Each of two hopper doors in a grain tester swings on a pin that crosses the machine's frame. From the middle of the pin, the frame's side walls are 1.5 mm thick with outer faces 91.5 mm to each side; the door's cheeks are 2 mm thick with outer faces at 89.5 mm. All four holes are 4.2 mm and in line. The pin goes in from one side after the door is in place, and must come out again for service. Outside each wall 10 mm is free. If someone presses into the hopper, the worse end carries 150 N. The door swings about 55 degrees once a test, in dry dust. Two per machine, 4,000 a year.

At the worse end the load steps from door cheek to frame wall over 2.25 mm, so a 4 mm pin bends with 150 x 2.25 = 340 N mm, or 54 MPa. That is low for steel, and the diameter follows from the holes, with 0.2 mm of play.

The pin is a plain rod of free-cutting steel, turned and nickel-plated against rust. A head would hold only one end, so both ends have a groove 0.65 mm wide and 3.2 mm in diameter for a standard E-clip. The grooves lie outside the frame, where the pin carries no bending. Their inner edges are 183.8 mm apart, which gives 0.8 mm of end play over the frame. Two millimetres remain beyond each groove, 1.6 mm of them at full diameter, for a length of 189.1 mm. Chamfers of 0.4 mm help the pin find four holes in a row.

CAD program (FreeCAD, mm):

```python
"""Door pin. It lies along z with one end at z = 0, so its middle is at z = 94.55."""

import FreeCAD as App
import Part
from FreeCAD import Vector

SHEET = 1.5
DUCT_W = 90
CHEEK = DUCT_W + SHEET
PIN_D = 4
PIN_END = 2
END_PLAY = 0.4
GROOVE_D = 3.2
GROOVE_W = 0.65
DOOR_PIN = (2 * (CHEEK + END_PLAY + GROOVE_W + PIN_END),
            [PIN_END, 2 * (CHEEK + END_PLAY) + GROOVE_W + PIN_END])  # length, and where the grooves begin
BREAK = 0.4


def grooved_pin(length, grooves):
    pin = Part.makeCylinder(PIN_D / 2, length)
    pin = pin.makeChamfer(BREAK, [e for e in pin.Edges if isinstance(e.Curve, Part.Circle)])
    for z in grooves:
        ring = Part.makeCylinder(PIN_D, GROOVE_W, Vector(0, 0, z))
        ring = ring.cut(Part.makeCylinder(GROOVE_D / 2, GROOVE_W, Vector(0, 0, z)))
        pin = pin.cut(ring)
    return pin


result = grooved_pin(*DOOR_PIN)
Part.show(result)
```
